Under the edge of a truck's bumper plate hangs a rim that backs a rubber safety edge. Positions are from the middle of the line between the plate's two rear ends.
- Bumper plate: steel, 8 thick, U-shaped in plan. Its front edge is 248 ahead, its sides are at ±438, and its corners have a radius of 108. The rim is joined permanently to its underside, flush with the edge.
- Safety edge: stuck on, with a back 32 high that covers the plate's edge and the rim together. It needs a smooth, unbroken face, also round the corners.
- The edge's 4 mm lead passes inward at the front, 190 to the left of the centreline and 14 below the plate.
- It must stand firm when the edge is pressed flat against an obstacle.
- 300 a year.

The rubber needs a continuous face, so the rim is one strip of S235, laser-cut with its hole and rolled at the two corners. Pieces joined at the corners would leave seams under the adhesive.

The strip is 24 high. With the plate's 8 mm edge above it, that makes the 32 mm that the rubber covers.

It is 4 mm thick. That is stiff enough to stand as a flange under the plate, welds well to 8 mm plate, and still rolls easily: the inner radius of 104 is 26 times the thickness, so the outside stays smooth.

The side legs run straight for 140 mm behind each corner and end level with the plate.

The lead's hole is 10 in diameter, which leaves room to thread the cable through. It is cut in the flat strip, well away from the rolled corners, so it stays round.

The model, in CadQuery:

```python
"""Bumper rim. x points ahead and y to the left; the plate's rear ends are at x = 272, and z = 0 is the rim's lower edge."""

import cadquery as cq

EDGE_LEAD = (190, 58)
BUMPER_X, BUMPER_Y, BUMPER_R, BUMPER_END, BUMPER_TOP = 542, 460, 130, 272, 80
BUMPER_T, RIM_T, EDGE_W, EDGE_H = 8, 4, 22, 32

RIM_X, RIM_Y, RIM_R = BUMPER_X - EDGE_W, BUMPER_Y - EDGE_W, BUMPER_R - EDGE_W


def block(x, y, radius):
    """A block from the rear ends ahead to x, with its front corners rounded."""
    return (
        cq.Workplane("XY", origin=(BUMPER_END, 0, 0))
        .box(x - BUMPER_END, 2 * y, EDGE_H - BUMPER_T, centered=(False, True, False))
        .edges("|Z and >X")
        .fillet(radius)
    )


part = block(RIM_X, RIM_Y, RIM_R).cut(block(RIM_X - RIM_T, RIM_Y - RIM_T, RIM_R - RIM_T))

# for the safety edge's lead
lead_hole = (
    cq.Workplane("YZ", origin=(RIM_X, EDGE_LEAD[0], EDGE_LEAD[1] - BUMPER_TOP + EDGE_H))
    .circle(10 / 2)
    .extrude(-RIM_T)
)

result = part.cut(lead_hole)
```
